Round the bowl of a benchtop centrifuge stands a guard that must stop the pieces of a burst rotor, about 600 J, and that also carries the bowl and the lid's lock. Heights are from the chassis floor: the rotor, 92 mm in radius, turns between 79 and 162 mm; the case's deck begins at 183. The bowl's rim is 105.6 mm in radius, with four ears 20 mm wide at 45 degrees to the machine's axes, whose undersides lie at 175. Four steel legs, whose flat inner faces meet the guard's outside at 108 mm radius, stand 25 degrees off the left-right axis and are located by 4 mm pins at 84. The lock is held by M4 screws at 118 and 150, 69.6 degrees either side of the front. Yearly need: 2,000.

Fragments fly outward, so a closed ring that works in hoop tension is the natural guard. It is cut flat by laser, rolled and welded from 2 mm S235, which is ductile and welds well, and zinc plated after the legs are on. Whether 2 mm holds 600 J has to be shown by a burst test.

The outside radius is 108 mm, where the legs touch it. That leaves 106 mm inside, and the bowl's rim drops in with 0.4 mm to spare. The ring runs from 71 to 181 mm. That covers the rotor with 8 mm below and 19 above, and stays 2 mm under the deck.

Four notches, 20.6 mm wide and open at the top, take the bowl's ears and stop it turning. Four 5.4 mm holes take clinched M4 nuts for the lock, since 2 mm of sheet is too thin for a good thread. Four 4 mm holes take the pins that set the legs' height for welding.

The part in build123d (millimetres):

```python
"""Guard ring. z = 0 lies 14 mm below the chassis floor; the front is -y."""

import math
from build123d import *

WALL = 3
DECK = 200
SHEET = 2
CLINCH_HOLE = 5.4
BOWL_FLOOR = 85
BOWL_WALL = 2.5
GUARD_R, GUARD_TOP, BOWL_TOP, EAR_W = 108, DECK - WALL - 2, 191.5, 20
EARS = PolarLocations(GUARD_R, 4, 45).local_locations
LEG_ANGLES = (25, 155, 205, 335)
JIG_PIN = 4
JIG_PIN_Z = 98
LOCK_Y = -142
PIVOT_Z = 143
SOLENOID_AXIS = 16.8
WEB_HALF = 68
WING_Z = 5
WING_SCREWS = (-16, 16)
LOW = (Align.CENTER, Align.CENTER, Align.MIN)
ACROSS = Rot(0, 90, 0)
LOCK = Plane((0, LOCK_Y + SOLENOID_AXIS, PIVOT_Z), (1, 0, 0), (0, -1, 0))  # front of the lock frame
WING_REACH = math.sqrt(WEB_HALF ** 2 + (LOCK.origin.Y + 2 * SHEET) ** 2 - (GUARD_R - SHEET) ** 2)  # to where a wing touches the guard ring
WING_ANGLE = math.degrees(math.atan2(WEB_HALF, -LOCK.origin.Y - 2 * SHEET) + math.atan2(WING_REACH, GUARD_R - SHEET))
WING_SEATS = [Rot(0, 0, a) * Location((0, -GUARD_R - SHEET, PIVOT_Z + WING_Z + z), (90, 0, 0)) for a in (-WING_ANGLE, WING_ANGLE) for z in WING_SCREWS]

with BuildPart() as guard:
    with BuildSketch(Plane.XY.offset(BOWL_FLOOR)):
        Circle(GUARD_R)
        Circle(GUARD_R - SHEET, mode=Mode.SUBTRACT)
    extrude(amount=GUARD_TOP - BOWL_FLOOR)
    with Locations(WING_SEATS):
        Hole(CLINCH_HOLE / 2, 6)
    with Locations([Rot(0, 0, a) * Pos(GUARD_R, 0, JIG_PIN_Z) * ACROSS for a in LEG_ANGLES]):  # a pin through ring and leg sets the height for welding
        Hole(JIG_PIN / 2, 6)
    with Locations((0, 0, BOWL_TOP - BOWL_WALL)), Locations(EARS):
        Box(10, EAR_W + 0.6, 10, align=LOW, mode=Mode.SUBTRACT)

result = guard.part
```
